Inside a small drone, this piece guides a sliding battery and carries the electronics above it. From the centreline (x), the aircraft's origin (y, forward) and the ground (z), the battery is 27 mm wide at z = 28.2, tapers by 0.6 degrees a side above and below that, fills z = 15.2 to 41.2, enters from the tail and stops with its nose at y = 26.7. Posts to stand on have their tops at z = 18.6, at x = ±17, y = 14 and -44. The main board's six mounts are at x = ±13, y = 14.3, -16.5 and -53.3; a satellite module's two are at x = ±11.3, y = 22. All seat at z = 44.8. A power plug, 11 x 5 mm about x = 4.6, z = 28.2, has a groove from y = 27.9 to 29.2 to hold it, and needs the battery centred within 0.1 mm a side. A belly board, 26 mm wide about the centreline with its top at z = 19.4, begins at y = 28.4. A 5 g landing loads the mounts with about 1 N. A thumb pushes the battery home with up to 40 N; stops in the belly end its travel, and the plug takes what its contacts resist on the way. 50,000 a year. Moulds open vertically, without side cores.

One inverted trough can do all of this: its inside guides the battery and its roof carries the boards. I mould it in ABS with 1 mm walls, since the boards load it with only about 1 N. The front wall takes more, because it holds the plug whenever the battery goes in or out: at worst the thumb's 40 N. I have not shown that it bears this, so it must be tried on a sample before the mould is made.

At z = 28.2, where the battery is widest, the tunnel leaves 0.44 mm a side, so the battery slides freely. That is too loose for the plug, so two ramps narrow it to 0.1 mm over the last stretch, from y = 16.7 to 23.7.

The front wall is 1 mm thick to enter the plug's groove. The plug drops from above into a notch that narrows to its width at the bottom. Below z = 22.6 the wall is arched away over the belly board.

Eight 3.2 mm bosses rise to z = 44.8 with 1.1 mm pilot holes for thread-forming screws. Four feet, 1 mm thick, take screws into the posts. Three windows of 16 x 14 mm lighten the roof.

The side walls spread by 0.6 degrees downward for release. Their rear edges and the notch lean by 3.5 degrees, where the mould halves shut on each other.

The part in build123d (millimetres):

```python
"""Deck. The pack's tunnel. The main board and GPS module stand on it, and the plug drops into its front wall."""

import math
from build123d import *

RIB = 1.0
DRAFT = 0.7
ROUND = 0.5
SHUT = 3.5  # lean of edges along which the mould's halves shut on each other
BOSS = 3.2
PILOT = 1.1
CLEAR = 1.6
TAIL = -60
PACK_L, PACK_W, PACK_H, PACK_LOW, PACK_PLAY = 87, 27, 26, 15.2, 0.3
PACK_TAIL = TAIL - 0.3
PACK_NOSE, PACK_SEAM, PACK_TOP = PACK_TAIL + PACK_L, PACK_LOW + PACK_H / 2, PACK_LOW + PACK_H
GUIDE_PLAY = 0.1
SOCKET_X = 4.6
SOCKET_W = 11
SOCKET_H = 5
DECK_TOP, DECK_FOOT, DECK_REAR, DECK_FRONT = PACK_TOP + PACK_PLAY + RIB, 18.6, -56.5, PACK_NOSE + 1.3 + RIB
DECK_SCREWS = [(sx * 17, y) for y in (14, -44) for sx in (1, -1)]
MAIN_Y = -19.5
MAIN_SEAT = 44.8
MAIN_HOLES = [(sx * 13, y) for y in (33.8, 3, -33.8) for sx in (1, -1)]
GPS_SCREWS = [(11.3, 22), (-11.3, 22)]


def slope(degrees):
    return math.tan(math.radians(degrees))


def outline(corners, inset=0.0):
    """A closed wire through corners (x, y) or (x, y, radius), moved inward by inset."""
    if sum(a[0] * b[1] - a[1] * b[0] for a, b in zip(corners, corners[1:] + corners[:1])) < 0:
        corners = corners[::-1]
    points, bends, edges = [Vector(c[0], c[1]) for c in corners], [], []
    for k, point in enumerate(points):
        a, b = (point - points[k - 1]).normalized(), (points[(k + 1) % len(points)] - point).normalized()
        turn = a.cross(b).Z
        point += Vector(-a.Y - b.Y, a.X + b.X) * (inset / (1 + a.dot(b)))
        if len(corners[k]) > 2 and corners[k][2]:
            radius = max(corners[k][2] - math.copysign(1, turn) * inset, 0.15)
            cut = radius * abs(turn) / (1 + a.dot(b))
            centre = point - a * cut + Vector(-a.Y, a.X) * math.copysign(radius, turn)
            bends.append((point - a * cut, centre + (point - centre).normalized() * radius, point + b * cut))
        else:
            bends.append((point,))
    for bend, following in zip(bends, bends[1:] + bends[:1]):
        if len(bend) > 1:
            edges.append(Edge.make_three_point_arc(*bend))
        edges.append(Edge.make_line(bend[-1], following[0]))
    return Wire(edges)


def oblong(x0, x1, y0, y1, r=0.0):
    return [(x0, y0, r), (x1, y0, r), (x1, y1, r), (x0, y1, r)]


def centred(w, length, r=0.0, x=0.0, y=0.0):
    return oblong(x - w / 2, x + w / 2, y - length / 2, y + length / 2, r)


def both_sides(half):
    """An outline from its half on +x."""
    return half + [(-c[0], *c[1:]) for c in half[::-1]]


def stack(corners, levels, at=Plane.XY):
    """One outline at several levels (height, inset), joined by straight walls."""
    return Solid.make_loft([at.location * Pos(0, 0, z) * outline(corners, inset) for z, inset in levels], ruled=True)


def prism(corners, z0, z1, draft=DRAFT, inset=0.0, at=Plane.XY):
    """The outline holds at z0 and leans in toward z1."""
    return stack(corners, [(z0, inset), (z1, inset + slope(draft) * abs(z1 - z0))], at)


def pin(x, y, d, z0, z1, draft=DRAFT, at=Plane.XY):
    """A round boss or core pin: d across at z0, leaning in toward z1."""
    base = Plane(at.from_local_coords((x, y, z0)), x_dir=at.x_dir, z_dir=at.z_dir * math.copysign(1, z1 - z0))
    if not draft:
        return Solid.make_cylinder(d / 2, abs(z1 - z0), base)
    return Solid.make_cone(d / 2, d / 2 - slope(draft) * abs(z1 - z0), abs(z1 - z0), base)


RIDGE, HOLLOW = 1, -1


def creases(shape, kind, where=lambda middle: True):
    """Its sharp edges of one kind. The ridges of a room are the inside corners of the walls round it."""
    normals, found = {}, []
    for face in shape.faces():
        for edge in face.edges().filter_by(lambda e: e.length > 0.01):
            normal = face.normal_at(edge @ 0.5)
            if edge in normals and kind * normal.cross(normals[edge]).dot(edge % 0.5) > 0.5 and where(edge @ 0.5):
                found.append(edge)
            normals[edge] = normal
    return found


def rounded(solid, kind=RIDGE, where=lambda middle: True, radius=ROUND):
    return solid.fillet(radius, creases(solid, kind, where))


def deck_skin(inset):
    """The tunnel with its rounded edges. It runs on past the deck's rear end."""
    half = PACK_W / 2 + PACK_PLAY + RIB
    tunnel = prism(oblong(-half, half, DECK_REAR - 8, DECK_FRONT, RIB + ROUND + 0.1), DECK_TOP - inset, DECK_FOOT - 2 * inset, -0.6, inset)
    return rounded(tunnel, RIDGE, lambda p: p.Z > DECK_TOP - inset - 0.1, RIB + ROUND - inset)


def behind_deck():
    """The walls' rear edges lean, so that the mould shuts on them."""
    return prism(oblong(-PACK_W, PACK_W, DECK_REAR - 20, DECK_REAR), DECK_TOP + 1, DECK_FOOT - 3, SHUT)


def plug_notch():
    """It narrows to the plug's width at the bottom."""
    return prism(centred(SOCKET_W + 0.1, 4, x=SOCKET_X, y=DECK_FRONT - 0.1), PACK_SEAM - SOCKET_H / 2, DECK_TOP + 1, -SHUT)


def deck_openings():
    lightening = [prism(centred(16, 14, 3, y=y), DECK_TOP - 2, DECK_TOP + 1, 0) for y in (-35, -17, 1)]
    way = both_sides([(4.5, PACK_NOSE - 5.2, ROUND), (4.5, PACK_NOSE - 0.3), (7, PACK_NOSE - 0.3, ROUND), (7, DECK_FRONT - RIB + 0.2, ROUND)])
    return [*lightening, prism([(SOCKET_X + x, *rest) for x, *rest in way], DECK_TOP - 2, DECK_TOP + 1, 0), plug_notch()]


def deck_arch():
    """The front wall stops above the belly board."""
    return prism(centred(PACK_W - 0.8, 4, y=DECK_FRONT), DECK_FOOT + 4, DECK_FOOT - 1, -SHUT)


bosses = [(x, MAIN_Y + y) for x, y in MAIN_HOLES] + GPS_SCREWS
with BuildPart() as deck:
    add(deck_skin(0))
    add([prism(oblong(math.copysign(14.4, x), x + math.copysign(2, x), y - 2.5, y + 2.5, 0.4), DECK_FOOT, DECK_FOOT + RIB, 2) for x, y in DECK_SCREWS])
    fillet(creases(deck.part, HOLLOW, lambda p: p.Z > DECK_FOOT + RIB - 0.1), ROUND)
    add([pin(x, y, BOSS, MAIN_SEAT, DECK_TOP - RIB - ROUND, -1) for x, y in bosses])
    add([deck_skin(RIB), behind_deck(), deck_arch(), *deck_openings()], mode=Mode.SUBTRACT)
    # Two ramps centre the battery's nose before it meets the power plug's contacts
    tight, wall = PACK_W / 2 + GUIDE_PLAY - slope(0.6) * (DECK_TOP - 0.5 - PACK_SEAM), PACK_W / 2 + PACK_PLAY + RIB - 0.3
    ramp = [(wall, PACK_NOSE - 26), (tight, PACK_NOSE - 10), (tight, PACK_NOSE - 3), (wall, PACK_NOSE - 2)]
    add([prism([(sx * x, y) for x, y in ramp], DECK_TOP - 0.5, DECK_FOOT + 4, 0.6) for sx in (1, -1)])
    add([pin(x, y, PILOT, MAIN_SEAT + 1, DECK_TOP - 1.5, 0) for x, y in bosses] + [pin(x, y, CLEAR, DECK_FOOT - 1, DECK_FOOT + 2, 0) for x, y in DECK_SCREWS], mode=Mode.SUBTRACT)

result = deck.part
```
